This lid closes the electronics housing of a gas flow controller. Technicians plug in a cable and adjust zero and span through it without taking it off.

Measure from the centre of the housing's upper rim; x is along, y across.

- Housing: a thin sleeve, 80 x 30 mm outside and 77 x 27 mm inside. The lid must locate it and press it down.
- Fixing points: two M3 threaded tabs at x ±33, y -4, their tops 2 mm below the rim.
- Connector: 15-way D-sub facing up at x 0, y -4, with a flange about 39 x 12.5 mm.
- Two trimmer screws at x ±24.5, y 0, turned with a 1.5 mm driver.

Nothing may stand more than 6 mm above the rim except the plug. It is handled often, in a dry laboratory. Plan on 240 a year.

The lid needs a step that fits into the sleeve, so flat sheet will not do, and 240 a year are too few for a die-casting tool. I mill it from 6061 in two set-ups.

The plate is 80 x 30 x 5 mm, flush with the sleeve. Below it a 76.6 x 26.6 mm spigot enters with 0.2 mm a side. The spigot is 1.5 mm deep, so that 0.5 mm is left over the threaded tabs and the plate seats on the sleeve first. A 2 mm spigot would leave no gap: if the tabs stood even 0.1 mm high, the screws would draw the lid onto them and the sleeve would stay loose. The screws stand 5.5 mm from the sleeve's end walls, too close to bow a 5 mm plate.

A 42 x 16 mm window clears the connector's flange by about 1.5 mm all round. Its 2.5 mm corners let an end mill cut through the full 6.5 mm. The 3.5 mm trimmer holes let the driver through and leave 1.75 mm of metal beside the window. Countersunk screws keep the top flat, and a 1.5 mm bevel takes off the sharp edge.

CAD program (CadQuery, mm):

```python
"""MFC lid."""

import cadquery as cq

SIDES = (-1, 1)
CLEAR = {3: 3.4, 4: 4.5, 5: 5.5, 6: 6.6, 16: 17.5}
MFC_L, MFC_W, MFC_H = 80, 30, 123
LID_SPIGOT, LID_WINDOW, LID_WINDOW_R, LID_BEVEL = (76.6, 26.6), (42, 16), 2.5, 1.5
CARRIER_TOP = 116
TAB_GAP = 0.5  # between the spigot and the threaded tabs, so that the plate seats on the sleeve first
LID_Z = 118
LID_SCREWS = 66
SLEEVE_L = MFC_L
SLEEVE_R = 2
DSUB_Y = -4
MFC_TRIMMERS, TRIMMER_HOLE, TRIMMER_Y = [(24.5 * s, 18) for s in SIDES], 3.5, 0  # zero and span screws: x, and height on their circuit board, which the lid does not use; then diameter and y of their holes


def rounded_box(length, width, height, radius):
    return (
        cq.Workplane("XY")
        .box(length, width, height, centered=(True, True, False))
        .edges("|Z")
        .fillet(radius)
    )


LID_HOLES = [(s * LID_SCREWS / 2, DSUB_Y) for s in SIDES]
TRIMMER_HOLES = [(x, TRIMMER_Y) for x, _ in MFC_TRIMMERS]

height, spigot = MFC_H - LID_Z, LID_Z - CARRIER_TOP - TAB_GAP
plug = rounded_box(*LID_SPIGOT, spigot, SLEEVE_R).translate((0, 0, -spigot))
# window for the 15-way D-sub
window = rounded_box(*LID_WINDOW, 2 * height, LID_WINDOW_R).translate((0, DSUB_Y, -height))

lid = (
    rounded_box(SLEEVE_L, MFC_W, height, SLEEVE_R)
    .faces(">Z")
    .chamfer(LID_BEVEL)
    .union(plug)
    .cut(window)
)
lid = (
    lid.faces(">Z")
    .workplane(origin=(0, 0, height))
    .pushPoints(TRIMMER_HOLES)
    .hole(TRIMMER_HOLE)
)
lid = (
    lid.faces(">Z")
    .workplane(origin=(0, 0, height))
    .pushPoints(LID_HOLES)
    .cskHole(CLEAR[3], 2 * 3.36, 90)
)

result = lid
```
